This part closes the top of a lifting platform so that wet overspray can't fall into the scissor below. The platform's rim is 1400 × 756 mm outside, made of tube 38.1 mm wide. Two beams, 101.6 mm wide, run lengthwise with centres 225 mm either side of the middle, their tops level with the rim. A pedestal that carries a robot arm is screwed down through this part into the beams with eight M6 screws, at 170 and 500 mm either side of the middle, on the beams' centre lines. A split cable gland for a 50 mm hole sits 516 mm left of the middle and 110 mm behind it. Apart from the clamped pedestal it bears only its own weight and a fitter's hand. Ten are needed a year.

The pedestal's load goes straight through the sheet into the beams, so the thickness only has to keep the free areas from flapping. DC01 sheet of 1.52 mm does that and weighs about 12 kg, which one person can lay in place.

It is a flat laser-cut blank, 1388 × 744 mm. The edge stops 6 mm inside the rim's outer face, so it can't stand proud, and still rests on 32 mm of tube all round. Corners are rounded to 5 mm.

Eight 6.6 mm holes let the pedestal's screws pass and clamp the sheet, so it needs no fixings of its own. One 50 mm hole takes the cable gland. The finish is black paint.

CAD program (build123d, mm):

```python
"""Deck."""

import math
from functools import cache
from itertools import product as combinations
from build123d import *

T15 = 1.52
CLEAR = {3: 3.4, 4: 4.5, 5: 5.5, 6: 6.6, 8: 9, 10: 11, 12: 13.5, 16: 17.5}
CART_W = 756
FRAME_L, FRAME_W = 1400, CART_W
DECK_BEAM_Y = 225
CHAIN_R = 125
RISER_SCREW_X = (-500, -170, 170, 500)
HARNESS_HOLE = 50
DECK_HOLE = (-516, CHAIN_R - 15)
X, Y, Z = Vector(1, 0, 0), Vector(0, 1, 0), Vector(0, 0, 1)
CUT = Mode.SUBTRACT
STANDING = (Align.CENTER, Align.CENTER, Align.MIN)


def both(value):
    return (-value, value)


def spots(*axes):
    """Every point that the given x, y and z values make."""
    return [Vector(*p) for p in combinations(*(a if isinstance(a, (tuple, list)) else (a,) for a in axes))]


def seat(point, way, across=None):
    """The place whose z axis looks that way."""
    return Location(Plane(point, across or (Y if abs(way.X) > 0.9 else X), way))


def seats(points, way, frame=Location()):
    return [frame * seat(p, way) for p in points]


def bosses(points, way, d, height, mode=Mode.ADD):
    """Cylinders that stand on the points and look that way."""
    with Locations(seats(points, way)):
        Cylinder(d / 2, height, align=STANDING, mode=mode)


def holes(points, way, d, depth):
    """Holes in a face that looks that way."""
    bosses(points, -way, d, depth, CUT)


def outline(points, radius=0):
    """A polygon as a sketch, its corners rounded."""
    area = sum(a[0] * b[1] - a[1] * b[0] for a, b in zip(points, [*points[1:], points[0]]))
    with BuildSketch() as sketch:
        Polygon(*(points if area > 0 else points[::-1]), align=None)
        if radius:
            fillet(sketch.vertices(), radius)
    return sketch.sketch


def rectangle(xs, ys, radius=0):
    return outline([(xs[0], ys[0]), (xs[1], ys[0]), (xs[1], ys[1]), (xs[0], ys[1])], radius)


def prism(sketch, z0, z1, mode=Mode.ADD):
    extrude(Pos(0, 0, z0) * sketch, abs(z1 - z0), dir=Z * math.copysign(1, z1 - z0), mode=mode)


def riser_screws(z):
    return spots(RISER_SCREW_X, both(DECK_BEAM_Y), z)


@cache
def make_deck():
    with BuildPart() as part:
        prism(rectangle(both(FRAME_L / 2 - 6), both(FRAME_W / 2 - 6), 5), 0, T15)
        holes(riser_screws(T15), Z, CLEAR[6], T15)
        holes([(*DECK_HOLE, T15)], Z, HARNESS_HOLE, T15)
    return part.part


result = make_deck()
```
